This part is the bar that a stirrup hangs by. A 63.5 mm wide strap pulls on it through a leather sleeve with a 14.4 mm bore, and the part must turn freely in that sleeve as the leg swings.

Take the middle of its length as datum. Shoulders at ±31.75 mm clamp it endways with 1,260 N. From each shoulder a spigot, 10.95 mm in diameter, reaches 6 mm inward and has to centre and carry it. An 8 mm stud passes right through and must not take load along the middle.

The strap's pull is 1,000 N in daily use and 3,000 N once, spread over its width. Rain and horse sweat get in. 800 a year.

The bar has to be hollow for the stud, stiff, and smooth inside wet leather. Stock 304 stainless tube, 14 mm outside with a 2 mm wall, does all three and has 0.4 mm of play in the sleeve. At 3,000 N the bending moment is 3,000 × 63.5/8 = 23.8 N·m. On a modulus of 199 mm³ that is 120 MPa.

The 10 mm bore clears the stud by 1 mm all round, so the tube carries the strap alone. It is sawn, then faced square to 63.5 mm, because its ends are the stop for the clamp.

Each end is bored to 11 mm for the spigot, with 0.05 mm of play. The bore is 7 mm deep, so the shoulder seats before the spigot reaches the bottom. A 0.5 mm chamfer leads the spigot in, and a 0.3 mm one takes the sharp edge off the outside, where the leather turns.

The model, in FreeCAD:

```python
"""Roller."""

import FreeCAD as App
import Part
from FreeCAD import Vector

STRAP = 63.5  # the roller takes a 2 1/2 inch stirrup leather
ROLLER_D = 14
ROLLER_BORE, SOCKET_D, SOCKET_L, SOCKET_CHAMFER = 10, 11, 7, 0.5  # each end is bored for a collar's spigot
EDGE = 0.3

bottom = Vector(0, 0, -STRAP / 2)
top = Vector(0, 0, STRAP / 2)

roller = Part.makeCylinder(ROLLER_D / 2, STRAP, bottom)
rims = [e for e in roller.Edges if isinstance(e.Curve, Part.Circle)]
roller = roller.makeChamfer(EDGE, rims)
roller = roller.cut(Part.makeCylinder(ROLLER_BORE / 2, STRAP, bottom))

for end, inward in ((top, Vector(0, 0, -1)), (bottom, Vector(0, 0, 1))):
    socket = Part.makeCylinder(SOCKET_D / 2, SOCKET_L, end, inward)
    countersink = Part.makeCone(
        SOCKET_D / 2 + SOCKET_CHAMFER, SOCKET_D / 2, SOCKET_CHAMFER, end, inward
    )
    roller = roller.cut(socket).cut(countersink)

result = roller
Part.show(result)
```
